Design the fixed upright shaft on which a manipulator's arms swing. Heights are from the top end of the pillar tube, which is 165.1 mm across with a 6.35 mm wall.

- Lower bearing: 90 × 140 × 24 mm, underside at +32. It carries the loaded arms' weight of 2.0 kN.
- Upper bearing: 70 × 110 × 20 mm, underside at +242, held down by a circlip.
- A brake lining, hollowed to a radius of 44 mm, presses on the shaft at +160.
- A stop vane 15.88 mm thick stands across the shaft's top, its lower edge at +272. It must lift out upward, and an M8 screw holds it down.
- The turning hub is 165.1 mm across and starts at +21. Nothing fixed may touch it.
- The arms tilt the shaft with 3.6 kNm, in a direction that changes with every swing, for ten years.
- Yearly need: 6.

The largest moment acts at the lower bearing. A 90 mm seat with a 45 mm bore has a section modulus of 67 cm³, so 3.6 kNm bends it to 54 MPa. The bore takes away only 6% of the solid shaft's modulus.

A weld at that diameter would see the same stress at a sharp corner. Shaft and foot are therefore turned as one piece of S355, and the weld moves out to the pillar's diameter, where the stress is 30 MPa. A 152 mm spigot enters the tube and backs a full-depth weld against a 45° bevel.

Root radii of 8 mm at the foot, 1.5 mm at the lower seat and 1 mm at the upper one soften the steps. Both seats and the 88 mm brake drum are turned in one chucking, so they run true to each other.

A milled slot, 16.1 mm wide and 30 mm deep, takes the vane with 0.22 mm of play.

CAD program (build123d, mm):

```python
"""Shoulder shaft. Its z = 0 is the spigot's lower end, 20 below the pillar tube's top end. Constants from 1520 up are heights from the floor: PILLAR_JOINT is the tube's top end, PILLAR_TOP the upper face of the shaft's foot."""

from build123d import *

SLIP = 0.4  # play of a welded spigot in a cut hole
PITCH = {3: 0.5, 4: 0.7, 5: 0.8, 6: 1, 8: 1.25, 10: 1.5, 16: 2}  # coarse threads, ISO 261
TUBE, WALL = 165.1, 6.35  # the pillar tube; the turning hub has the same outside diameter
TUBE_IN = TUBE - 2 * WALL
PILLAR_TOP = 1538
PILLAR_JOINT = 1520
ROOT_GAP = 4
BACKING = TUBE_IN - SLIP
B6018 = (90, 140, 24)
B6014 = (70, 110, 20)
ON_SHAFT = 0.015
SHOULDER_LOW, SHOULDER_HIGH = 1552, 1762  # undersides of the bearings
SHAFT_SPIGOT_L, SHAFT_COLLAR, SHAFT_DRUM, SHAFT_STEP, SHAFT_END, SHAFT_TOP = 20, 100, 88, 80, 69.6, 1822
SHAFT_BORE, SHAFT_BORE_L, COLLAR_ROOT, SEAT_ROOT, ROOT = 45, 240, 8, 1.5, 1  # root radii
VANE_Z = 1792
VANE_PLAY = 0.22
VANE_TAP = 18
VANE_T = 15.88  # the vane's faces are milled to fit the slot
LOW, HIGH = (Align.CENTER, Align.CENTER, Align.MIN), (Align.CENTER, Align.CENTER, Align.MAX)
CUT = Mode.SUBTRACT


def stepped(z, steps, ends=(0.5, 0.5), edge=0.3, sign=1):
    """The (diameter, z) line of a turned face that starts at z and runs through steps of (diameter, end), its corners chamfered; sign is -1 in a bore."""
    line = [(steps[0][0] - 2 * sign * ends[0], z), (steps[0][0], z + ends[0])]
    for (d, z), (following, _) in zip(steps, steps[1:]):
        if abs(following - d) < 2 * edge:
            line += [(d, z - edge), (following, z)]
        elif (following - d) * sign > 0:
            line += [(d, z), (following - 2 * sign * edge, z), (following, z + edge)]
        else:
            line += [(d, z - edge), (d - 2 * sign * edge, z), (following, z)]
    d, z = steps[-1]
    return list(dict.fromkeys(line + [(d, z - ends[1]), (d - 2 * sign * ends[1], z)]))


def half_section(outside, inside=None, roots=()):
    """The sketch that is revolved about z, between an outside line and a bore's; roots are the (diameter, z, radius) of rounded corners."""
    inside = inside or [(0, outside[0][1]), (0, outside[-1][1])]
    with BuildSketch(Plane.XZ, mode=Mode.PRIVATE) as section:
        Polygon(*dict.fromkeys((d / 2, z) for d, z in [*outside, *inside[::-1]]), align=None)
        for d, z, radius in roots:
            fillet(section.vertices().sort_by_distance((d / 2, z, 0))[0], radius)
    return section.sketch


def turned(outside, inside=None, roots=()):
    with BuildPart() as piece:
        revolve(half_section(outside, inside, roots), Axis.Z)
    return piece.part


def groove(outer, inner, start, end):
    """The sketch of a ring groove."""
    return half_section([(outer, start), (outer, end)], [(inner, start), (inner, end)])


def drilled(d, depth):
    """The room that a drill leaves: depth below z = 0, and its 118 degree point."""
    with BuildPart(mode=Mode.PRIVATE) as room:
        revolve(half_section([(0, -depth - 0.3 * d), (d, -depth), (d, 1)]), Axis.Z)
    return room.part


def tapped(d, depth):
    """The room of a blind thread, drilled three pitches deeper."""
    with BuildPart(mode=Mode.PRIVATE) as room:
        add(drilled(round(d - PITCH[d] + 0.01, 1), depth + 3 * PITCH[d]))
        Cylinder(d / 2, depth, align=HIGH)
    return room.part


SHAFT_Z = PILLAR_JOINT - SHAFT_SPIGOT_L
SHAFT_L, SHAFT_RIM, SHAFT_LOW, SHAFT_HIGH = (z - SHAFT_Z for z in (SHAFT_TOP, PILLAR_TOP, SHOULDER_LOW, SHOULDER_HIGH))
SHAFT_CLIP = (B6014[0] + 1, 67, SHAFT_HIGH + B6014[2], SHAFT_HIGH + B6014[2] + 2.65)  # groove for DIN 471 70 x 2.5
SHAFT_BEVEL = SHAFT_SPIGOT_L + ROOT_GAP  # its spigot backs the weld
SHAFT_LINE = [
    (BACKING - 4, 0), (BACKING, 2), (BACKING, SHAFT_BEVEL), (TUBE, SHAFT_BEVEL + (TUBE - BACKING) / 2), (TUBE, SHAFT_RIM - 0.5), (TUBE - 1, SHAFT_RIM),
    *stepped(SHAFT_RIM, [(SHAFT_COLLAR, SHAFT_LOW), (B6018[0] + ON_SHAFT, SHAFT_LOW + B6018[2] + 2), (SHAFT_DRUM, SHAFT_HIGH - 3), (SHAFT_STEP, SHAFT_HIGH),
                         (B6014[0] + ON_SHAFT, SHAFT_CLIP[3] + 4), (SHAFT_END, SHAFT_L)], (0, 1.5), 0.5)]
SHAFT_ROOTS = [(SHAFT_COLLAR, SHAFT_RIM, COLLAR_ROOT), (B6018[0] + ON_SHAFT, SHAFT_LOW, SEAT_ROOT), (B6014[0] + ON_SHAFT, SHAFT_HIGH, ROOT)]
SLOT_W, SLOT_H = VANE_T + VANE_PLAY, SHAFT_TOP - VANE_Z

with BuildPart() as shaft:
    add(turned(SHAFT_LINE, roots=SHAFT_ROOTS))
    revolve(groove(*SHAFT_CLIP), Axis.Z, mode=CUT)
    Cylinder(SHAFT_BORE / 2, SHAFT_BORE_L, align=LOW, mode=CUT)
    with Locations((0, 0, SHAFT_L)):
        Box(TUBE, SLOT_W, SLOT_H, align=HIGH, mode=CUT)
    with Locations((0, 0, SHAFT_L - SLOT_H)):
        add(tapped(8, VANE_TAP), mode=CUT)

result = shaft.part
```
